Beside the lowest slide of a positioning stage a cable chain, 29 mm wide and 20 mm high, lays its lower run on the optical table and needs a tray to guide it. The slide is 640 mm long; measure from its tail end, its side face and the table. Its side has M4 threads at 39 and 562 mm, 11 mm up. The chain's fixed end link has two holes for M3 at 591 mm, 10 mm apart across, and a cable connector two more at 622 mm, 22 mm apart. Both pairs centre 19.4 mm out from the side. The tray rests on the table, so nothing may stick out below. Only the chain's weight and drag act on it. 60 a year.

A channel does the whole job: the floor carries the chain and the walls keep it straight. It is laser-cut from 2.28 mm 5052-H32, which bends at 2.5 mm inside radius where 6061-T6 would tend to crack. At 38 mm outside it leaves about 2 mm beside the 29 mm chain. Its 20 mm walls reach nearly to the top of the links, and it runs the slide's full 640 mm. With the carriage at the tail end of its travel, the chain's lower run reaches about 80 mm past the tray. There the links carry themselves, 2.5 mm above the table, as they don't bend backward.

Screw heads under the floor would lift the tray off the table. So the end link and the connector sit on M3 studs pressed in flush, with nuts on top. Cut at 3 mm, the connector's two holes would end only 1.3 and 2.1 mm from the bends, where bending pulls a hole out of round and a stud may not hold. So they are laser-cut at 2.5 mm, the size in the model, and reamed to 3 mm after bending. The anvil for their studs needs a rounded edge to clear the bends. The inner wall has two 4.5 mm holes for the M4 screws. These need button heads, 2.2 mm high, because the chain passes 2.6 mm from that wall. Opposite each, the outer wall has a 5.5 mm hole that lets a hex key through to the screw.

The model, in CadQuery:

```python
"""X tray, for the lowest slide: x from the slide's tail end, z up from the table, y from the slide's middle.
The slide's side face is at y = -79, on the right as seen from the tail end."""

import cadquery as cq

BOTH = (-1, 1)
CLEARANCE = {2.5: 2.9, 3: 3.4, 4: 4.5, 5: 5.5, 6: 6.6}

WIDTH = 158
LENGTH = 640
EDGE = WIDTH / 2
SHEET_T = 2.28
SHEET_R = 2.5
TRAY_W, TRAY_H, TRAY_BOLT_Z = 38, 20, 11
TRAY_BOLT_X = (39, 562)
TRAY_KEY_HOLE = 5.5
CHAIN_Y = 98.4
CHAIN_ANCHOR = 573
END_BOLTS = 10
ANCHOR_BOLT_X = 18
INLET_X = 622
INLET_BOLTS = 22
STUD_D = 3
INLET_CUT_D = 2.5  # the connector's stud holes as laser-cut: ream to STUD_D after bending, as they lie close to the bends


def tray_bolts():
    """Stud holes for the end link."""
    points = [(CHAIN_ANCHOR + ANCHOR_BOLT_X, s * END_BOLTS / 2 - CHAIN_Y) for s in BOTH]
    return cq.Workplane("XY").pushPoints(points).circle(STUD_D / 2).extrude(SHEET_T)


def inlet_studs():
    points = [(INLET_X, s * INLET_BOLTS / 2 - CHAIN_Y) for s in BOTH]
    return cq.Workplane("XY").pushPoints(points).circle(INLET_CUT_D / 2).extrude(SHEET_T)


def wall_holes(y, d):
    """Holes through the side wall whose inner or slide-side face is at y, cut towards -y."""
    points = [(x, TRAY_BOLT_Z) for x in TRAY_BOLT_X]
    return cq.Workplane("XZ", origin=(0, y, 0)).pushPoints(points).circle(d / 2).extrude(SHEET_T)


def channel():
    near, far = -EDGE, -(EDGE + TRAY_W)
    outside = (
        cq.Workplane("XY")
        .box(LENGTH, TRAY_W, TRAY_H, centered=False)
        .edges("|X and <Z")
        .fillet(SHEET_R + SHEET_T)
        .translate((0, far, 0))
    )
    inside = (
        cq.Workplane("XY")
        .box(LENGTH, TRAY_W - 2 * SHEET_T, TRAY_H, centered=False)
        .edges("|X and <Z")
        .fillet(SHEET_R)
        .translate((0, far + SHEET_T, SHEET_T))
    )
    return (
        outside.cut(inside)
        .cut(wall_holes(near, CLEARANCE[4]))
        .cut(wall_holes(far + SHEET_T, TRAY_KEY_HOLE))
        .cut(tray_bolts())
    )


def make_x_tray():
    return channel().cut(inlet_studs())


result = make_x_tray()
```
